When the lower leg of a walking machine swings straight, an upright M8 stop bolt 36 mm ahead of the knee axis takes the blow, and this bracket holds that bolt on the thigh. The thigh's front is a flat face, 20 mm wide between rounded edges and 15 mm ahead of the axis, running from 23 to 105 mm above it; lower down it swells to a round of 24 mm radius, beside which two cheeks 32 mm apart swing with the lower leg. The top of the bolt's head lies 10 mm above the axis, and the bolt pushes up with as much as 1.57 kN, and the bolt must be adjustable and lockable from above. Eight brackets a year are wanted.

The bolt's push lies well ahead of the mounting face, so it bends the bracket and tries to peel its lower end off. I use a stepped block 16 mm wide, which leaves 8 mm to each cheek. A nose holds the M8 thread over 19 mm, and its flat top seats a lock nut. A 10 mm thick plate runs up the thigh.

Two M5 screws, 53 and 71 mm above the axis, hold the plate, and a 4 mm dowel between them takes the upward push. The weakest section is at the lower screw's counterbore. There 1.57 kN × 17 mm gives about 215 MPa, plus 19 MPa of direct compression. That is near the yield of 6061-T6, so the bracket is milled from 7075-T6, which has about twice the strength.

The back slopes forward below 26 mm to clear the thigh's round end.

CAD program (FreeCAD, mm):

```python
"""Kneecap."""

import FreeCAD as App
import Part
from FreeCAD import Vector

CLEAR = {3: 3.4, 4: 4.5, 5: 5.5, 6: 6.6}
M5_BORE = 9.5
DOWEL = 4
THIGH_TUBE = 30
KNEECAP_WIDTH, STOP_X, STOP_CORNER = 16, 36, 2
STOP_BOLT = 8
STOP_SEAT = 19  # where the screws' heads seat, ahead of the knee axis
KNEECAP_TOP, KNEECAP_FRONT, KNEECAP_NOSE, KNEECAP_STEP, KNEECAP_BOTTOM, KNEECAP_HEEL, KNEECAP_BLEND = 82, 25, 44, 32, 13, 26, 3.5
KNEECAP_SCREWS = (53, 71)
FRONT = Vector(1, 0, 0)
UP = Vector(0, 0, 1)


def corners(solid, *points):
    """The edges across the solid that run through those points of its outline."""
    return [e for e in solid.Edges
            if any(e.CenterOfMass.distanceToPoint(Vector(x, 0, z)) < 0.01 for x, z in points)]


def stop_holes(front, back, screws):
    """Two sunk screws with a dowel between them."""
    holes = []
    for z in screws:
        holes.append(Part.makeCylinder(CLEAR[5] / 2, front - back, Vector(back, 0, z), FRONT))
        holes.append(Part.makeCylinder(M5_BORE / 2, front - STOP_SEAT, Vector(STOP_SEAT, 0, z), FRONT))
    holes.append(Part.makeCylinder(DOWEL / 2, front - back, Vector(back, 0, sum(screws) / 2), FRONT))
    return holes


KNEECAP_HOLES = [*stop_holes(KNEECAP_FRONT, THIGH_TUBE / 2, KNEECAP_SCREWS),
                 Part.makeCylinder(STOP_BOLT / 2, KNEECAP_STEP - KNEECAP_BOTTOM, Vector(STOP_X, 0, KNEECAP_BOTTOM), UP)]


def make_kneecap():
    back = THIGH_TUBE / 2
    round_ = [(KNEECAP_NOSE, KNEECAP_BOTTOM), (KNEECAP_NOSE, KNEECAP_STEP), (KNEECAP_FRONT, KNEECAP_TOP)]
    points = [(back, KNEECAP_TOP), (back, KNEECAP_HEEL), (KNEECAP_FRONT, KNEECAP_BOTTOM), *round_[:2], (KNEECAP_FRONT, KNEECAP_STEP), round_[2]]
    outline = Part.makePolygon([Vector(x, -KNEECAP_WIDTH / 2, z) for x, z in points + points[:1]])
    kneecap = Part.Face(outline).extrude(Vector(0, KNEECAP_WIDTH, 0))
    kneecap = kneecap.makeFillet(STOP_CORNER, corners(kneecap, *round_))
    kneecap = kneecap.makeFillet(KNEECAP_BLEND, corners(kneecap, (KNEECAP_FRONT, KNEECAP_STEP)))
    for hole in KNEECAP_HOLES:
        kneecap = kneecap.cut(hole)
    return kneecap.removeSplitter()


result = make_kneecap()
Part.show(result)
```
